A loose 9 mm shaft passes through two upright plates of a fighting robot. This part closes one end of it, and keeps it from creeping out when hits shake the machine.

- Datum: the shaft's axis, on the upright's outer face. The shaft's end is flush with that face and has an M5 thread; its hole has a 0.3 mm chamfer.
- The upright has two M3 threads, 9 mm above and below the axis, on a line 12 degrees off vertical.
- Screws are button heads: M5, 9.5 mm across the head, and M3, 5.7 mm.
- In front, the upright ends in a nose of 12 mm radius about the axis. Nothing may stand out past it.
- The part is exposed to flying debris, and comes off with hex keys at the ringside.
- Six a year.

A flat plate is enough: the M5 screw pulls it onto the shaft's end, and the two M3 screws hold it to the upright. That stops the shaft both ways and keeps it from turning.

It is cut by laser from 2 mm grade 2 titanium, which dents under debris instead of cracking, does not rust, and weighs little more than half as much as steel.

The middle is a disc of 8.3 mm radius. It covers the shaft's hole with 3.5 mm to spare beyond the chamfer, and stays inside the 12 mm nose. The ends have 4.4 mm radii round 3.4 mm holes, which leaves 2.7 mm of metal and a full seat for each head. Tangent lines join the three circles, so there is no inside corner to catch or tear. The heads stand 1.4 mm apart.

The part in OpenSCAD (millimetres):

```openscad
// Retainer. Z = 0 lies on the upright's outer face, and Y runs along the line of the M3 screws, 12 degrees off vertical.

$fn = 96;

CLEAR_3 = 3.4;
CLEAR_5 = 5.5;
RETAINER_T = 2;
RETAINER_R = 8.3;
RETAINER_END_R = 4.4;
RETAINER_SPAN = 18;

module ends() {
    for (k = [1, -1])
        translate([0, k * RETAINER_SPAN / 2])
            children();
}

module plate() {
    linear_extrude(height = RETAINER_T)
        difference() {
            hull() {
                circle(r = RETAINER_R);
                ends() circle(r = RETAINER_END_R);
            }
            circle(d = CLEAR_5);
            ends() circle(d = CLEAR_3);
        }
}

plate();
```
